- Rear half of an adjustable rack rail, one on each side of a console drawer; 6,000 a year.
- Datum: y behind the front post's inner face, x outward from the front half's web, heights from mid-unit.
- Rear post: inner face anywhere from y 667 to 1,046. Three M5 screws come through it at x 6.75, heights 0 and ±15.875. No loose nuts.
- Front half: a channel open outward, 36.6 mm high inside, ending at y 636. Two M4 screws go into its web from outside at y 511.5 and 611.5, mid-height, and clamp the two halves.
- It must slide in the front half for adjustment, by hand.
- Load: a hold-down force of 60 N at y 450, shared by both posts.
- Height available at the post: one rack unit, 44.45 mm.

The rail has to lengthen by 380 mm past two fixed screws 100 mm apart. One slot does it: 380 + 100 + 4 for the screw, plus 2 to spare, gives 486 mm. At 560 mm long, the rail still overlaps the front half by 150 mm in the deepest rack.

It is a channel 36 mm high, with 0.3 mm of play above and below, in 1.2 mm DC01 steel. In the deepest rack the rear post takes 60 × 450/1,046 = 26 N, which is little for a folded channel.

The collars of the outer M5 threads reach 19 mm from the middle, past the channel's 18, so the end is widened to 43 mm. Drawn collars give 2.5 mm of thread. Everything is symmetrical about mid-height, so one piece, turned over, serves both sides. It is punched, folded and powder-coated.

The part in CadQuery (millimetres):

```python
"""Rear rail, drawn as it lies in the shallowest rack.

x runs from the drawer's middle, y from 3.5 in front of the front post's inner face, and z from the drawer's underside:
the brief's zero lies at (225.8, 3.5, 21.5).
"""

import cadquery as cq

HEIGHT = 43
EAR = 240.5
RACK_X, RACK_PITCH = 465.1 / 2, 15.875  # rack 19, 1U
RAIL_T, RAIL_X, RAIL_H, RAIL_W, RAIL_PLAY = 1.2, 224.6, 39, 10, 0.3
REAR_RAIL = (110, 670)
RAIL_TRAVEL = 380
RAIL_SCREWS = (515, 615)

x = RAIL_X + RAIL_T
tip, end = REAR_RAIL
high = RAIL_H - 2 * (RAIL_T + RAIL_PLAY)
low, top = HEIGHT / 2 - high / 2, HEIGHT / 2 + high / 2
bend = 2 * RAIL_T  # outside radius, with an inside radius of one thickness

# A channel section about the middle of the unit, with its back at x and its flanges outward.
trough = (
    cq.Workplane("XZ", origin=(0, end - 20, 0))
    .moveTo(x + RAIL_W, low)
    .lineTo(x + bend, low)
    .tangentArcPoint((x, low + bend), relative=False)
    .lineTo(x, top - bend)
    .tangentArcPoint((x + bend, top), relative=False)
    .lineTo(x + RAIL_W, top)
    .lineTo(x + RAIL_W, top - RAIL_T)
    .lineTo(x + bend, top - RAIL_T)
    .tangentArcPoint((x + RAIL_T, top - bend), relative=False)
    .lineTo(x + RAIL_T, low + bend)
    .tangentArcPoint((x + bend, low + RAIL_T), relative=False)
    .lineTo(x + RAIL_W, low + RAIL_T)
    .close()
    .extrude(end - 20 - tip)
)

# The back runs on, clear of the bends, to the flange at the end.
neck = cq.Workplane("XY", origin=(x, end - 20, HEIGHT / 2)).box(
    RAIL_T, 8, high - 5 * RAIL_T, centered=(False, False, True)
)

# A flange at one end, which is clamped to the inside of a post.
flange = (
    cq.Workplane("XY")
    .moveTo(x, end - 12)
    .lineTo(x, end - bend)
    .tangentArcPoint((x + bend, end), relative=False)
    .lineTo(EAR, end)
    .lineTo(EAR, end - RAIL_T)
    .lineTo(x + bend, end - RAIL_T)
    .tangentArcPoint((x + RAIL_T, end - bend), relative=False)
    .lineTo(x + RAIL_T, end - 12)
    .close()
    .extrude(HEIGHT)
)

# Metric threads for the rack's M5 screws, in collars drawn out of the sheet.
thread, collar = 5, 1.3
collars = (
    cq.Workplane("XZ", origin=(RACK_X, end - RAIL_T, HEIGHT / 2))
    .rarray(1, RACK_PITCH, 1, 3)
    .circle((thread + RAIL_T) / 2)
    .extrude(collar)
)
threads = (
    cq.Workplane("XZ", origin=(RACK_X, end, HEIGHT / 2))
    .rarray(1, RACK_PITCH, 1, 3)
    .circle(thread / 2)
    .extrude(RAIL_T + collar)
)

slot_start, slot_end = RAIL_SCREWS[0] - RAIL_TRAVEL - 3, RAIL_SCREWS[1] + 3
slot = cq.Workplane("XY", origin=(x, slot_start, HEIGHT / 2)).box(
    RAIL_T, slot_end - slot_start, 4.5, centered=(False, False, True)
)

result = trough.union(neck).union(flange).union(collars).cut(threads).cut(slot)
```
